In a small servo's plastic gear deck, a hardened pin of 1.49 mm has to stand upright and firm while gears turn on it, with about 50 N sideways at its foot when the output stalls. Taking the deck's top as zero, the plastic round the pin goes down to -2.9 mm in a boss 4.4 mm wide, the lowest gear on the pin runs on a face at +1.25 mm, and a neighbouring wheel, 8.1 mm across with its axis 5.25 mm away, turns between +0.25 and +1.2 mm. The seat is fixed when the deck is moulded, and 20,000 are needed a year.

Plastic alone would creep under a pressed pin, so the pin gets a brass seat, turned from bar and moulded into the deck. The bore is 1.47 mm, which makes a 0.02 mm press, with a small lead-in at the top.

The seat reaches 1.8 mm into the deck and rises 1.25 mm above it, so it holds the pin over about 3 mm. Its upper end is the face on which the lowest gear runs, and the gear's thrust goes into brass.

The neighbouring wheel's teeth come within 5.25 - 4.05 = 1.2 mm of the pin's axis. The neck is therefore 2.15 mm across, which clears them by 0.125 mm and leaves a 0.34 mm wall round the pin.

Below the deck's surface the neck goes on for 0.5 mm, then widens to a 2.6 mm collar. The plastic closes behind the collar and keeps the seat from pulling out.

CAD program (build123d, mm):

```python
"""Main pin socket."""

from collections import namedtuple
from build123d import *

DECK_Z = 18.1
WHEEL_Z = {1: 18.35, 2: 19.4, 3: 20.35, 4: 21.6}  # undersides of the wheels; like DECK_Z, measured from the servo's underside
STUB_PROUD = 0.05
BORE_LEAD = 0.08
FOOT_Z = {stage: z - STUB_PROUD for stage, z in WHEEL_Z.items()}  # ground lower end of each pinion
PIN_B_D = 1.5
PIN_PLAY, PIN_PRESS = 0.01, 0.02  # the pins are ground PIN_PLAY under size: free in gears and roof bushes, tight in the deck's sockets
Bush = namedtuple("Bush", "bore lead head_d head_h waist_d collar_d sunk")
WAIST_L = 0.5
DECK_SOCKET_B = Bush(PIN_B_D - PIN_PLAY - PIN_PRESS, BORE_LEAD, 2.15, FOOT_Z[2] - DECK_Z, 2.15, 2.6, 1.8)  # its neck rises past the first wheel
UP = (Align.CENTER, Align.CENTER, Align.MIN)
DOWN = (Align.CENTER, Align.CENTER, Align.MAX)


def bush_shank(sizes):
    """The part of a bush or socket that is moulded into the case, toward -Z; the plastic closes behind its collar."""
    with BuildPart() as shank:
        Cylinder(sizes.waist_d / 2, WAIST_L, align=DOWN)
        with Locations((0, 0, -WAIST_L)):
            Cylinder(sizes.collar_d / 2, sizes.sunk - WAIST_L, align=DOWN)
    return shank.part


sizes = DECK_SOCKET_B

with BuildPart() as part:
    add(bush_shank(sizes))
    Cylinder(sizes.head_d / 2, sizes.head_h, align=UP)
    with Locations((0, 0, sizes.head_h)):
        CounterSinkHole(sizes.bore / 2, sizes.bore / 2 + sizes.lead, counter_sink_angle=90)

result = part.part
```
